We need something to keep a small motor from sliding out of its cradle in a toy's gearbox. The cradle already stops it from turning, and spur gears put no thrust on it, so the part only sees the motor's 17 g in falls and shaking.

Take the motor's axis and its flat rear face as datum. A round boss of 6.1 mm stands 1.5 mm out of that face. Two acetal posts rise beside the motor at 10.4 mm to either side, their ends 0.05 mm short of the face, each with a pilot hole for a 2.3 mm tapping screw. At right angles to the line of the posts, two live solder tabs stand out, from 6.4 to 6.8 mm off the axis; leads get soldered to them. Indoors, dry, 100,000 a year.

A flat plate across the two posts does the job. Sheet steel would be thinner, but it would sit beside two live tabs, so I mould it in ABS, which can't short them.

It is 27.2 by 9.6 mm and 1.6 mm thick. Its edges lie 4.8 mm from the axis, which leaves 1.6 mm to the tabs and room for solder. A 6.3 mm hole drops over the motor's boss, and the two screw holes are 2.6 mm. At nominal size the posts end 0.05 mm short of the motor's face, so the screws pull the plate onto the motor first. That doesn't rule out a rattle: posts and motor are each about 25 mm long and can each stray by some 0.1 mm, which at worst leaves 0.1 + 0.1 - 0.05 = 0.15 mm of end play. The motor still can't slide out, but it needs a dab of hot melt from each long edge of the plate onto its rear face to keep it quiet. That goes on after the leads are soldered, clear of any opening in the face. On the posts it wouldn't hold, as hot melt hardly grips acetal. The corners have 3 mm radii, and the mould is two plain halves.

The part in FreeCAD (millimetres):

```python
"""Motor strap."""

import math
import FreeCAD as App
import Part
from FreeCAD import Vector

SIDES = (1, -1)
THIN = 1.6
CLEAR = 2.6
MOTOR_BOSS = 6.1
STRAP_REACH = 10.4


def tan(angle):
    return math.tan(math.radians(angle))


def post(at, root, tip, d):
    """A round post or core pin, d across."""
    return Part.makeCylinder(d / 2, tip - root, Vector(at[0], at[1], root))


def rounded_rectangle(x0, x1, y0, y1, z, r):
    """A rectangular wire at height z, with corners of radius r."""
    corners = []
    for x, y, start in ((x1 - r, y1 - r, 0), (x0 + r, y1 - r, 90), (x0 + r, y0 + r, 180), (x1 - r, y0 + r, 270)):
        angles = [math.radians(start + turn) for turn in (0, 45, 90)]
        corners.append([Vector(x + r * math.cos(a), y + r * math.sin(a), z) for a in angles])
    edges = []
    for corner, after in zip(corners, corners[1:] + corners[:1]):
        edges.append(Part.Arc(*corner).toShape())
        edges.append(Part.LineSegment(corner[2], after[0]).toShape())
    return Part.Wire(edges)


def pad(x0, x1, y0, y1, root, tip, draft, r):
    """A rectangle drawn from root to tip, narrowing by its draft, with corners of radius r."""
    wires = []
    for z, less in ((root, 0), (tip, abs(tip - root) * tan(draft))):
        wires.append(rounded_rectangle(x0 + less, x1 - less, y0 + less, y1 - less, z, r - less))
    return Part.makeLoft(wires, True, True)


strap = pad(-STRAP_REACH - 3.2, STRAP_REACH + 3.2, -4.8, 4.8, 0, -THIN, 1, 3)
strap = strap.cut([post((0, 0), -3, 1, MOTOR_BOSS + 0.2)] + [post((s * STRAP_REACH, 0), -3, 1, CLEAR) for s in SIDES])

result = strap
Part.show(result)
```
